- Output shaft of a lunar rover's wheel drive; six a year.
- Datum: the inner end face of the bearing pair, outward positive.
- Two steel ball bearings, 25 mm bore, at 0 to 7 and 15 to 22 mm, with a spacer between. Their inner rings must be clamped.
- A seal for a 28 mm shaft at 23 to 27 mm. The housing ends at 27.5.
- The gear's cup has a 2.4 mm floor at -5.4 to -3 mm, with a 6 mm bore and four M4 on 16 mm. A 3 mm washer lies between it and the bearing.
- Wheel: a 4 mm web at 34.5 mm, 30 mm bore, four M4 on 46 mm.
- A dust cap seats at 58.5 mm, on one central M4.
- Torque 20 N m at peak. Side force 110 N at the 180 mm wheel radius.
- Temperature falls by 100 K and more.

Cold decides the material. Over 100 K an aluminium shaft would shrink about 0.03 mm more than the steel rings and lose its 0.01 mm press fit. Titanium shrinks less than steel and stays tight.

It is turned as one piece. The 25 mm seat ends 0.4 mm inside the first bearing, so the gear's four M4 screws pull the washer onto the rings and clamp them against the 28 mm shoulder, which also runs in the seal. A 6 mm nose centres the gear's cup. At 20 N m each screw carries 625 N.

A 58 mm flange, 6 mm thick, takes the wheel's screws and runs 1 mm clear of the housing as a dust gap. A 29.94 mm pilot centres the wheel. A 12 mm post carries the cap. The side force tips the shaft with 20 N m, or 1.3 kN a bearing.

The model, in build123d:

```python
"""Wheel shaft. z points outward; the brief's datum, the inner end face of the bearing pair, lies at z = 66.5."""

from math import cos, radians, sin
from build123d import *

GAS_THREAD = 12
TRACK = 425
WHEEL_W = 70
WHEEL_WEB = 4
WHEEL_PCD = 46
ARM_T = 15
BOGIE_X = 340
FLEX_PCD = 16
FLEX_TOP = 63.5
BEARING_AT = (66.5, 81.5)
HOUSING_TOP = 94
WHEEL_SEAT = TRACK + WHEEL_W / 2 - WHEEL_WEB - BOGIE_X - ARM_T
DOME_H = 20
SHAFT_END = BEARING_AT[0] + 0.4
FLEX_BORE = 6
PITCH = {3: 0.5, 4: 0.7, 5: 0.8, 6: 1, 8: 1.25, 10: 1.5, GAS_THREAD: 1.5, 16: 2}
LOW = (Align.CENTER, Align.CENTER, Align.MIN)


def polar(radius, angle):
    return radius * cos(radians(angle)), radius * sin(radians(angle))


def circle_of(diameter, count=4, start=45):
    return [polar(diameter / 2, start + k * 360 / count) for k in range(count)]


def outline(points, less=(), corner=fillet):
    """A polygon; a third number rounds that corner. less: circles (x, y, diameter) and windows (polygons)."""
    with BuildSketch() as sketch:
        Polygon(*[p[:2] for p in points], align=None)
        for x, y, *size in points:
            if size and size[0]:
                corner(sketch.vertices().sort_by_distance((x, y, 0))[0], size[0])
        for cut in less:
            if isinstance(cut, list):
                add(outline(cut), mode=Mode.SUBTRACT)
            else:
                with Locations(cut[:2]):
                    Circle(cut[2] / 2, mode=Mode.SUBTRACT)
    return sketch.sketch


def turned(*points, on=Plane.XY, mode=Mode.ADD):
    """A half section (radius, height) revolved about z; a third number chamfers that corner."""
    revolve(on.location * (Plane.XZ * outline(points, corner=chamfer)), Axis(on.origin, on.z_dir), mode=mode)


def rod(diameter, start, end, at=(0, 0), on=Plane.XY, mode=Mode.ADD):
    with Locations(on.location * Pos(*at, start)):
        Cylinder(diameter / 2, end - start, align=LOW, mode=mode)


def drilled(points, diameter, start, end, on=Plane.XY):
    for point in points:
        rod(diameter, start, end, point, on, Mode.SUBTRACT)


def tapped(points, size, depth, on=Plane.XY):
    """Blind threads from a plane along its z, with the tap drill three pitches deeper."""
    core, deep = (size - PITCH[size]) / 2, depth + 3 * PITCH[size]
    for point in points:
        turned((0, 0), (size / 2, 0), (size / 2, depth), (core, depth), (core, deep), (0, deep + 0.6 * core),
               on=Plane(on.location * Pos(*point)), mode=Mode.SUBTRACT)


def down(height):
    return Plane((0, 0, height), x_dir=(1, 0, 0), z_dir=(0, 0, -1))


CAP_SEAT = WHEEL_SEAT + WHEEL_WEB + DOME_H

start, shoulder, pilot, nose = SHAFT_END, BEARING_AT[1] + 7, WHEEL_SEAT + WHEEL_WEB, FLEX_BORE / 2 - 0.005
with BuildPart() as part:
    turned((0, FLEX_TOP - 2.4), (nose, FLEX_TOP - 2.4, 0.3), (nose, start), (12.505, start, 0.5), (12.505, shoulder), (14, shoulder, 0.3), (14, HOUSING_TOP + 1), (29, HOUSING_TOP + 1, 0.5), (29, WHEEL_SEAT, 0.5),
           (14.97, WHEEL_SEAT), (14.97, pilot, 0.5), (6, pilot), (6, CAP_SEAT, 0.5), (0, CAP_SEAT))
    tapped(circle_of(FLEX_PCD), 4, 12, Plane.XY.offset(start))
    tapped([(0, 0)], 4, 10, down(CAP_SEAT))
    drilled(circle_of(WHEEL_PCD), 4, HOUSING_TOP + 1, WHEEL_SEAT)

result = part.part
```
